A camera head's pan and tilt axes are each turned by a small stepper through a 50-tooth bronze wheel, module 0.8, and this part drives that wheel; two per head make 120 a year. Distances run along its axis from the middle of the mesh. The wheel's axis is 26.04 mm away. The motor's face is at −25, with a 5 mm shaft, flattened on one side, that ends at −1. At the other end one 625 bearing (5 bore, 5 wide), from 18 to 23, must take the thrust both ways. The wheel must not be able to drive the motor. A slip clutch limits the thrust to 300 N; the speed is up to 500 rpm, in grease and inside a sealed housing.

A single start on a 12 mm pitch diameter gives a lead angle of 3.8°, which locks as long as friction stays above about 0.063. It also fits the given centre distance: (40.09 + 12)/2 = 26.04 mm. The thread is 14 mm long. Contact stays within about 2.2 mm of the middle, so the bevelled ends never mesh.

C45 is turned with thread and journal in one chucking, which keeps them true to each other. The meshing turns are then hardened by induction and polished, since they rub on bronze, and the journal is ground.

A 5 mm bore, 20 deep, takes the motor's shaft and leaves 2.5 mm of wall under the thread's root. An M3 set screw in the plain 12 mm hub bears on the flat. At the far end a 7.5 mm shoulder and an M4 stud for a lock nut clamp the bearing's inner ring, so the thrust passes both ways.

The part in FreeCAD (millimetres):

```python
"""Worm. One right-handed start, with the middle of its groove on +x at z = 0. Its bearing takes the thrust both ways."""

import math
import FreeCAD as App
import Part
from FreeCAD import Vector

TIGHT = 0.01
MODULE = 0.8
WORM_D = 12
PRESSURE = 20
HELIX = math.degrees(math.asin(MODULE / WORM_D))
WORM_LEAD = math.pi * MODULE / math.cos(math.radians(HELIX))
WORM_HUB, WORM_THREAD, WORM_JOURNAL, WORM_SET_AT, WORM_RELIEF_D, WORM_ROOT = (-20, -11), (-7, 7), (18, 23), -14, 9.6, 0.55
WORM_END = (4, 29)
WORM_BEARING = (5, 16, 5)
STEPPER_SHAFT = (5, 24, 15)


def tan(angle):
    return math.tan(math.radians(angle))


Y, Z = Vector(0, 1, 0), Vector(0, 0, 1)


def outline(points):
    """A closed wire through (x, z)."""
    return Part.makePolygon([Vector(x, 0, z) for x, z in [*points, points[0]]])


def turned(points):
    """A body of revolution about Z through (diameter, z), with its seam on -x."""
    body = Part.Face(outline([(d / 2, z) for d, z in points])).revolve(Vector(0, 0, 0), Z, 360)
    return body.rotated(Vector(0, 0, 0), Z, 180)


def worm_profile():
    (start, hub), (first, last), (shoulder, end) = WORM_HUB, WORM_THREAD, WORM_JOURNAL
    tip, journal = WORM_D + 2 * MODULE, WORM_BEARING[0]  # k5 is half as tight on so small a journal
    bevel = (tip - WORM_RELIEF_D) / 2  # takes the feather edges off the thread's ends
    thread = [(WORM_RELIEF_D, first), (tip, first + bevel), (tip, last - bevel), (WORM_RELIEF_D, last)]
    (nut, length), relief = WORM_END, end - 0.3
    seat = [(WORM_RELIEF_D, shoulder - 4), (7.5, shoulder - 4), (7.5, shoulder), (journal + TIGHT / 2, shoulder), (journal + TIGHT / 2, relief - 0.3), (journal - 0.6, relief)]
    stud = [(nut - 1, relief), (nut - 1, relief + 1.3), (nut, relief + 1.3), (nut, length - 0.5), (nut - 1, length)]
    return [(WORM_D, start), (WORM_D, hub), (WORM_RELIEF_D, hub), *thread, *seat, *stud]


root, depth = WORM_D / 2 - 1.25 * MODULE, 2.5 * MODULE
wide = WORM_ROOT / 2 + depth * tan(PRESSURE)
profile = outline([(root, -WORM_ROOT / 2), (root + depth, -wide), (root + depth, wide), (root, WORM_ROOT / 2)])
# eight turns in one sweep, with both ends in the clear beyond the thread
groove = Part.makeLongHelix(WORM_LEAD, 8 * WORM_LEAD, root, 0).makePipeShell([profile], True, True)
groove.translate(Vector(0, 0, -4 * WORM_LEAD))

worm = turned([(0, WORM_HUB[0]), *worm_profile(), (0, WORM_END[1])])
worm = worm.cut(groove)
worm = worm.cut(Part.makeCylinder(STEPPER_SHAFT[0] / 2, -WORM_HUB[0], Vector(0, 0, WORM_HUB[0]), Z))
worm = worm.cut(Part.makeCylinder(3 / 2, WORM_D / 2, Vector(0, 0, WORM_SET_AT), Y))

result = worm
Part.show(result)
```
